A pressure tube of 114.3 mm outside diameter lies in two upright plates, and this part holds it down in one of them. Take the tube's axis as datum. The plate is 12 mm thick, its top face is level with the axis, and an M5 screw comes up through it 72.65 mm to either side. A ribbed rubber channel 3 mm thick, made for a band 12 mm wide, lies on the tube and should be squeezed to 2.5 mm. A float covers the top, leaving 65 mm above the axis, 88 mm to each side and 20 mm along the tube; the crew must be able to slacken the screws from below with the float in place. The tube lifts with up to 50 N here. Sea water; 100 a year.

Nobody can hold a nut under the float, so the threads have to belong to the strap. I weld a DIN 929 M5 nut over each hole, which is 7 mm wide for the nut's pilot, and the screws then turn from below.

The strap is laser cut from 2 mm 316 sheet, its ears bent and its arch rolled, and it is passivated after welding. The arch has an inside radius of 57.15 + 2.5 = 59.65 mm, which sets the rubber's squeeze once the ears lie on the plate. Its top is at 61.65 mm, inside the 65 mm allowed.

The band is 12 mm wide to suit the channel. Beside a 7 mm hole that would leave only 2.5 mm of metal, so the ears widen to 16 mm and leave 4.5 mm. The lift of 25 N a side acts 12 mm from the screw and bends the band at 25 × 12 / 8 = 38 MPa. The squeezed rubber pulls far harder: if its ribs press with some 0.3 MPa, that is 0.3 × 12 × 59.65 = 215 N a side and adds 215 × 12 / 8 = 320 MPa, while 316 sheet may yield at about 200 MPa. So the ears can take a slight set at their roots when the screws are first tightened, and the rubber then stays a little thicker than 2.5 mm. The tube is still held, as the band gives way only at about 200 × (12 × 2² / 4) / 12 = 200 N a side, eight times the lift.

CAD program (CadQuery, mm):

```python
"""Tube strap."""

import math
import cadquery as cq

SIDES = (-1, 1)  # left and right; front and rear
WELD_NUT_HOLE = 7  # for the pilot of a DIN 929 M5 weld nut
STRAP_T, STRAP_W, STRAP_BEND, STRAP_HOLE, STRAP_EAR = 2, 12, 2, 13, 21  # hole and ear: beyond the saddle
EAR_W, EAR_FLARE = 16, (7, 9)  # an ear widens between these
LINER_FITTED = 2.5
MAIN = {"od": 114.3}
PACK = {"od": 88.9}
SEAT_DEPTH = 1


def liner_seat(h):
    return h["od"] / 2 - (SEAT_DEPTH if h == PACK else 0)


def saddle(h):
    return liner_seat(h) + LINER_FITTED


def strap_holes(h):
    return [(sx * (saddle(h) + STRAP_HOLE), 0) for sx in SIDES]


def strap_rise(h):
    """The angle over the cradle's top at which a strap's arch meets the bend of its ear."""
    return math.asin((STRAP_T + STRAP_BEND) / (saddle(h) + STRAP_T + STRAP_BEND))


def strap_plan(tip):
    """A strap's corners seen from above, clockwise, if its ears end at -tip and tip."""
    narrow, wide = (tip - STRAP_EAR + x for x in EAR_FLARE)
    quarter = [(narrow, STRAP_W / 2), (wide, EAR_W / 2), (tip - 2, EAR_W / 2), (tip, EAR_W / 2 - 2)]
    right = [*quarter, *[(x, -y) for x, y in reversed(quarter)]]
    return [*right, *[(-x, -y) for x, y in right]]


h = MAIN
hole = WELD_NUT_HOLE

r, a, t = saddle(h), strap_rise(h), STRAP_T
bend, ear, c, s = (r + t + STRAP_BEND) * math.cos(a), r + STRAP_EAR, math.cos(a), math.sin(a)

section = (
    cq.Workplane("XZ")
    .moveTo(ear, 0)
    .lineTo(ear, t)
    .lineTo(bend, t)
    .tangentArcPoint(((r + t) * c, (r + t) * s), relative=False)
    .threePointArc((0, r + t), (-(r + t) * c, (r + t) * s))
    .tangentArcPoint((-bend, t), relative=False)
    .lineTo(-ear, t)
    .lineTo(-ear, 0)
    .lineTo(-bend, 0)
    .tangentArcPoint((-r * c, r * s), relative=False)
    .threePointArc((0, r), (r * c, r * s))
    .tangentArcPoint((bend, 0), relative=False)
    .close()
)
plan = cq.Workplane("XY").polyline(strap_plan(ear)).close().extrude(h["od"])
holes = cq.Workplane("XY").pushPoints(strap_holes(h)).circle(hole / 2).extrude(t)

result = section.extrude(EAR_W / 2, both=True).intersect(plan).cut(holes)
```
